The lower end of a lead screw needs a bearing in the foot of a plastic track.

Datum: the foot's outer face, on the screw's axis.

- Foot: 8 mm thick, with a round hole of 12 mm at its inner face that widens slightly toward the outer one. The bearing is put in from outside, by hand, and must stay there.
- Screw: stainless steel, with a journal of 5 mm that ends 2.3 mm outward of the datum. Its 8 mm shoulder begins 9.7 mm inward of the datum and must stay free.
- Speed 165 rpm, for about 11 s at a time. Thrust is taken elsewhere. Sideways load is up to 60 N if the mechanism jams.
- Damp air, no grease.
- One per machine, 30,000 machines a year.

Acetal runs dry on stainless steel and is springy enough for snap tongues, so one moulding can be both bearing and fastener. A ball bearing would rust here and isn't needed: the journal's surface moves at 2.6 m/min.

The bore is 5.2 mm, which leaves 0.2 mm for swelling and for a screw that isn't quite in line. It bears over 11 mm, so 60 N gives 60 / (5 × 11) = 1.1 MPa.

A flange of 16 mm stops against the outer face. The 12 mm stem is 8 mm long, like the foot, and has two opposite tongues, each with a barb that stands out 0.24 mm to catch behind the inner face. Between the tongues the stem is 11.9 mm, so that it slides into the hole. The tip tapers to find the hole and ends 9.5 mm in, 0.2 mm short of the screw's shoulder. The bore is chamfered at the flange.

A barb all round couldn't be put in by hand. It would be 0.48 mm wider than the hole, on a closed ring with a 3.4 mm wall. Even if the foot gave half of that, the squeeze would take about 50 MPa. On a band 1 mm wide that is 50 × π × 12 × 1 = 1,900 N all round, and friction of 0.2 alone would then ask for a push of 380 N.

So the tongues are 4 mm wide and 1.2 mm thick, with gaps of 1 mm behind and beside them that run 8.5 mm deep from the tip. They are flat inside and round outside, which thins them to 0.86 mm at their edges and leaves a second moment of area of 0.45 mm⁴. Each tongue bends 0.24 mm over a length of 7 mm, at about 2.7 N and 1% strain. The barb's front rises 0.49 mm per mm, so the push is 2 × 2.7 × (0.49 + 0.2) / (1 - 0.49 × 0.2) = 4 N. Its back rises 2.4 mm per mm, so it takes 2 × 2.7 × (2.4 + 0.2) / (1 - 2.4 × 0.2) = 27 N to draw the bearing out, and the screw's thrust doesn't reach it.

The bore stays whole. Behind each gap its wall is 1.2 mm thick and spans 6 mm. Taken as a plain beam under the full 60 N, it sees (60 × 6 / 4) / (8.5 × 1.2² / 6) = 44 MPa, and acetal yields at about 65 MPa.

The mould's cavity opens sideways in two halves, because the barbs can't be stripped from it while cores fill the gaps behind them.

CAD program (CadQuery, mm):

```python
"""Screw bush."""

import cadquery as cq

BUSH_SEAT = (12, 8)
BARB = 0.24
JOURNAL_D = 5
TONGUE_W, TONGUE_T, GAP, GAP_DEPTH = 4, 1.2, 1, 8.5  # the tongues that carry the barb, and the gaps behind and beside them
PLAY = 0.1  # between the rest of the stem and its seat, in diameter


def turned(profile):
    """A body of revolution about z through (radius, height) points."""
    return cq.Workplane("XZ").polyline(profile).close().revolve(360, (0, 0), (0, 1))


def barbed_stem(d, length, top):
    """The profile of a stem that snaps into a seat, from under its flange to its tip."""
    return [(d / 2, top), (d / 2, top - length), (d / 2 + BARB, top - length - 0.1), (d / 2 + BARB, top - length - 0.4), (d / 2 - 0.3, top - length - 1.5)]


shaft_d = JOURNAL_D

bore = shaft_d / 2 + 0.1
bush = turned([(bore + 0.5, 2), (8, 2), (8, 0), *barbed_stem(*BUSH_SEAT, 0), (bore, -1.5 - BUSH_SEAT[1]), (bore, 1.5)])

# cut from the tip: the barb between the tongues, and the gaps that free them
gap_x = BUSH_SEAT[0] / 2 - TONGUE_T - GAP + 3 / 2
tongue_x = BUSH_SEAT[0] / 2 - TONGUE_T + 4 / 2
gaps = (
    cq.Sketch()
    .circle(8)
    .circle((BUSH_SEAT[0] - PLAY) / 2, mode="s")
    .push([(gap_x, 0), (-gap_x, 0)])
    .rect(3, TONGUE_W + 2 * GAP)
    .reset()
    .push([(tongue_x, 0), (-tongue_x, 0)])
    .rect(4, TONGUE_W, mode="s")
    .reset()
)
bush = bush.cut(
    cq.Workplane("XY")
    .workplane(offset=-1.5 - BUSH_SEAT[1])
    .placeSketch(gaps)
    .extrude(GAP_DEPTH)
)

result = bush
```
